A camera quadcopter carries its battery strapped against the underside of a flat metal plate. Small pads between the two stop the pack from sliding and keep it off the screw heads.

- Four pads, centred 12.5 mm fore and aft and 5 mm left and right of the plate's centre.
- Screw heads nearby stand 1.1 mm below the plate.
- Openings in the plate pass 2.1 mm from each pad's centre on one side and at least 2.8 mm on the other. An overhang of up to 0.5 mm does no harm.
- The pack weighs up to 60 g and sees 50 m/s², so the strap has to press it on with at least 3 N, or 0.75 N a pad.
- Packs are changed every few minutes of flying, outdoors.
- The pads must go on without tools.
- 80,000 a year.

Grip and stand-off are all this piece has to give, so it is a plain disc, 5 mm across and 2 mm thick, die cut from self-adhesive NBR strip. A moulded pad would need a tool and a separate glue step for the same shape.

The thickness leaves 2 - 1.1 = 0.9 mm between the pack and the screw heads. Pressure is low: 0.75 N on 19.6 mm² is 0.04 MPa, so the rubber hardly compresses. The disc overhangs the nearer opening by 0.4 mm, within what is allowed, and clears the other. Being round, it has no corner for a sliding pack to peel up, and it can be stuck on at any angle.

The model, in build123d:

```python
"""Battery pad."""

from build123d import *

PAD_T = 2
BATTERY_PAD_D = 5

with BuildPart() as pad:
    with BuildSketch():
        Circle(BATTERY_PAD_D / 2)
    extrude(amount=PAD_T)

result = pad.part
```
